Over each pivot of a pocket cutlery set lies a black cover that clamps the joint and backs up its upper washer, 16 mm in diameter. Taking the pivot axis and the cover's underside as datum, a 3.96 mm post rises 0.55 mm into it on the axis, and a 1.58 mm pin rises 0.9 mm at a radius of 7.75 mm and has to stop it turning. An M2.5 countersunk screw with a 4.7 mm head, 1.5 mm high, passes down the axis into the post and must not stand proud, since a spoon's rim sweeps over at 2.66 mm. Food loads on a tool tilt the washer with about 1 N m; keep within a radius of 10.2 mm (the spoon's neck rises past the cover's underside at 10.4 mm), for 40,000 a year, washed by hand.

A disc 19.8 mm across backs the whole washer, so a tilting tool is held at full width. At 2.2 mm thick it passes 0.46 mm below the spoon's rim with the screw's head flush.

Underneath, a recess 4 mm wide and 0.7 deep centres it on the post. The post fills only 0.55 of that, so the cap seats on the washer and the clamp force goes where it should.

The pin's hole is 1.6 mm wide and 1.1 deep. It fits closely enough to key the cap, and it leaves 1.35 mm of wall to the rim.

I turn it from 6061 bar and anodise it black. Four shallow ring grooves, 0.22 mm deep at 1.7 mm pitch, are cut in the top with a ball mill. The top edge is rounded by 0.6 mm for the hand.

The part in CadQuery (millimetres):

```python
"""Cap."""

from math import hypot
import cadquery as cq

SEAT_D = 4
RECESS = 0.7
LEAD_IN = 0.2
STOP_X = 5.2
STOP_D = 2.48
KEY_HOLE = 1.6
KEY_DEPTH = 1.1
CAP_D, CAP_T, CAP_EDGE = 19.8, 2.2, 0.6
GROOVES, GROOVE_FIRST, GROOVE_PITCH, GROOVE_BALL, GROOVE_DEPTH = 4, 2.9, 1.7, 1.5, 0.22
PIVOT_SCREW = dict(d=2.5, pitch=0.45, length=6, head=4.7, height=1.5, socket=2.4, hole=3, well=5, sunk=0)
TANG_FLAT = 4.5
STOP_Y = TANG_FLAT + STOP_D / 2
KEY_R = hypot(STOP_X, STOP_Y)


def seat_depth(screw):
    """From the face down to the point of a countersunk head's cone."""
    return screw["sunk"] + screw["height"] + screw["d"] / 2


def screw_seat(screw):
    """The hole for a countersunk screw, down from z = 0: a well for the head's rim, the cone, the clearance."""
    r, well, depth = screw["hole"] / 2, screw["well"] / 2, seat_depth(screw)
    return (
        cq.Workplane("XZ")
        .polyline([(0, 0), (0, -screw["length"]), (r, -screw["length"]), (r, r - depth), (well, well - depth), (well, 0)])
        .close()
        .revolve(360, (0, 0, 0), (0, 1, 0))
    )


grooves = (
    cq.Workplane("XZ")
    .pushPoints([(GROOVE_FIRST + k * GROOVE_PITCH, CAP_T + GROOVE_BALL / 2 - GROOVE_DEPTH) for k in range(GROOVES)])
    .circle(GROOVE_BALL / 2)
    .revolve(360, (0, 0, 0), (0, 1, 0))
)

cap = (
    cq.Workplane("XY")
    .circle(CAP_D / 2)
    .extrude(CAP_T)
    .faces(">Z").edges().fillet(CAP_EDGE)
    .faces("<Z").edges().chamfer(LEAD_IN)
    .cut(grooves)
    .cut(screw_seat(PIVOT_SCREW).translate((0, 0, CAP_T)))
    .cut(cq.Workplane("XY").circle(SEAT_D / 2).extrude(RECESS))
    .cut(cq.Workplane("XY").center(KEY_R, 0).circle(KEY_HOLE / 2).extrude(KEY_DEPTH))
)

result = cap
```
